- Holds a battery door shut. It rides on a thumb slide in the door and catches behind the wall of the housing.
- Datum: the slide's middle at rest; x toward the housing, y up.
- The slide has two pegs, 1.9 mm across and 1.3 mm long, at x 0, y -2 and +5. The part is glued onto them.
- The housing's wall lies between x 5.8 and 8.0. Its slot is 1.8 mm wide and runs from y -9.3 to -1.8 at the inner face; the upper edge flares outward as a lead-in.
- The slide moves down 3 mm to release. The door must also snap shut when simply pushed.
- A coil spring, 2.2 mm inside, pushes up on this part at x 0, y -9, with 3 to 5 N, and needs guiding.
- Pull: 15 N from the gasket and the battery's pad.
- Outdoors, wet. 1,600 a year.

Everything this part does lies in one plane, so it is a flat profile. I laser cut it from 1 mm stainless 304, which has 0.4 mm of room on each side in the slot and doesn't rust. No bend and no tool are needed, and the same piece serves both edges of the door.

An arm 4 mm high reaches through the slot. Its barb rises to y -0.4 behind the wall and so overlaps the slot's edge by 1.4 mm. Pushed down 3 mm, it clears that edge by 1.6 mm.

From the barb a ramp falls at 25 degrees to the tip, which starts 0.6 mm below the edge. Pushing the door shut drives the hook down by itself.

The pull acts about 2.9 mm off the arm's middle: 15 x 2.9 / 2.67 mm³ + 15 / 4 = 20 MPa, which is little.

A prong 1.8 mm wide and 3 mm long guides the spring, and two 2 mm holes fit the pegs.

The model, in CadQuery:

```python
"""Latch hook. Hooks up behind the housing's wall, after a ramp of 25 degrees; its prong guides the spring.

Here x points away from the housing, against the brief's datum: the wall lies between x -5.8 and -8.0."""

import cadquery as cq

SKIN = 2.2                        # wall of the mouldings
STEP_X = 81.4
LATCH_X = 87.2
LATCH_Z = 146
HOOK_T = 1
LATCH_PEGS = (-2, 5)
LATCH_SPRING = (128, 137)
HOOK_Z, HOOK_BARB = (LATCH_Z - 6, LATCH_Z - 2), 1.6

back, (low, high), foot = STEP_X - SKIN - LATCH_X, [z - LATCH_Z for z in HOOK_Z], LATCH_SPRING[1] - LATCH_Z
hook = (
    cq.Workplane("XY")
    .polyline([(3, foot), (3, 8.5), (-3, 8.5), (-3, high), (back, high), (back, high + HOOK_BARB), (back - 0.6, high + HOOK_BARB), (back - 4.9, high - 0.4), (back - 4.9, low), (-3, low),
               (-3, foot), (-0.9, foot), (-0.9, foot - 3), (0.9, foot - 3), (0.9, foot)])
    .close()
    .pushPoints([(0, y) for y in LATCH_PEGS])
    .circle(1)
    .extrude(HOOK_T)
)

result = hook
```
